The lower end of a lid stay is a 7.94 mm rod that swings on a 5 mm pin near the rear wall of a washing tank. This part carries the pin's right end; a separate cheek carries the left.

From the pin's axis and the rod's centre line:
- The wall is 25 mm behind, 0.9 mm steel with a backing plate outside. It is flat up to 7 mm above the pin.
- The pin is 18 mm long under its head and needs room for a washer and a split pin beyond both cheeks.
- With the lid shut, the stay's 19.5 mm wide channel comes within 12.5 mm of the pin, in front.
- The rod pushes 190 N straight at the wall with the lid shut, and 118 N steeply down with it open.
- The part is coated in place, 0.07 mm a face.

Quantity: 20,000 a year.

The load turns from "into the wall" to "down the wall", so the cheek is a bracket with a tall foot. It is stamped in a progressive die from 1.21 mm DC01 and spot-welded.

The cheek's inner face is 4.8 mm from the centre line, 0.8 mm clear of the rod. Its outer face is at 6 mm, so the 18 mm pin has room for washer and split pin.

The foot turns outward, to 26 mm from the centre line. Turned inward it would lie between the two cheeks, 9.6 mm apart, where a welding electrode can't reach.

Above the pin the flat wall ends at 7 mm, so the foot stops at 5. Below, it runs 50 mm down, because the open lid's force acts 25 mm off the wall and levers the foot's top away from it.

In front the ear ends about 6 mm from the axis, clear of the channel. The hole is 5.5 mm, to leave play after coating.

The model, in OpenSCAD:

```openscad
// Wall bracket. The fork's right cheek, with a foot turned outward for its spot welds.

$fn = 96;

G20 = 0.91;
G18 = 1.21;
PAINTED_HOLE = 5.5;
TANK_W = 468;
WALL_Y = TANK_W / 2 - G20;
WALL_PIN_Y = 208;
EAR_R = 7;
FORK_W = 12;
FORK_UP = 5;
FORK_DOWN = 50;
FORK_TOE = 12;
FORK_FOOT = 26;
FORK_R = 5;
FORK_WEB = WALL_Y - WALL_PIN_Y;
EPS = 0.01;

// [y, z, corner radius]
FORK_CHEEK = [
    [FORK_WEB + EPS, FORK_UP, 0],
    [FORK_WEB - 8, FORK_UP, 3],
    [4, EAR_R + 1, 6],
    [-EAR_R - 2, EAR_R + 1, EAR_R],
    [FORK_WEB - FORK_TOE, -FORK_DOWN, 5],
    [FORK_WEB + EPS, -FORK_DOWN, 0]
];

function xy(p) = [p[0], p[1]];

// Points of the arc of radius r that rounds corner b between a and c.
function corner(a, b, c, r) =
    r == 0 ? [b] :
    let (
        u = (a - b) / norm(a - b),
        v = (c - b) / norm(c - b),
        half = acos(u * v) / 2,
        m = b + (u + v) / norm(u + v) * r / sin(half),
        d = b + u * r / tan(half) - m,
        start = atan2(d[1], d[0]),
        sweep = -sign(cross(u, v)) * (180 - 2 * half),
        n = max(2, ceil($fn * abs(sweep) / 360))
    )
    [for (i = [0:n]) m + r * [cos(start + sweep * i / n), sin(start + sweep * i / n)]];

module rounded_polygon(points) {
    n = len(points);
    polygon([
        for (i = [0:n - 1])
            each corner(xy(points[(i + n - 1) % n]), xy(points[i]),
                        xy(points[(i + 1) % n]), points[i][2])
    ]);
}

// Folded sheet of thickness t: the cheek and its foot, seen from above.
module section(t) {
    x = FORK_W / 2 - t;
    rounded_polygon([
        [x, -FORK_WEB, 0],
        [x, FORK_WEB, 2 * t],
        [FORK_FOOT, FORK_WEB, 0],
        [FORK_FOOT, FORK_WEB - t, 0],
        [x + t, FORK_WEB - t, t],
        [x + t, -FORK_WEB, 0]
    ]);
}

module cheek() {
    difference() {
        rounded_polygon(FORK_CHEEK);
        circle(d = PAINTED_HOLE);
    }
}

module folded() {
    intersection() {
        translate([0, 0, -FORK_DOWN - EPS])
            linear_extrude(FORK_DOWN + EAR_R + 1 + 2 * EPS)
                section(G18);
        rotate([90, 0, 90])
            linear_extrude(FORK_FOOT + 1)
                cheek();
    }
}

// Waste outside a rounded corner, which is centred on the origin.
module corner_waste(r) {
    difference() {
        square(r + EPS);
        circle(r);
    }
}

difference() {
    folded();
    // round the foot's free corners
    translate([0, FORK_WEB + EPS, 0])
        rotate([90, 0, 0])
            linear_extrude(G18 + 2 * EPS) {
                translate([FORK_FOOT - FORK_R, FORK_UP - FORK_R])
                    corner_waste(FORK_R);
                translate([FORK_FOOT - FORK_R, FORK_R - FORK_DOWN])
                    mirror([0, 1])
                        corner_waste(FORK_R);
            }
}
```
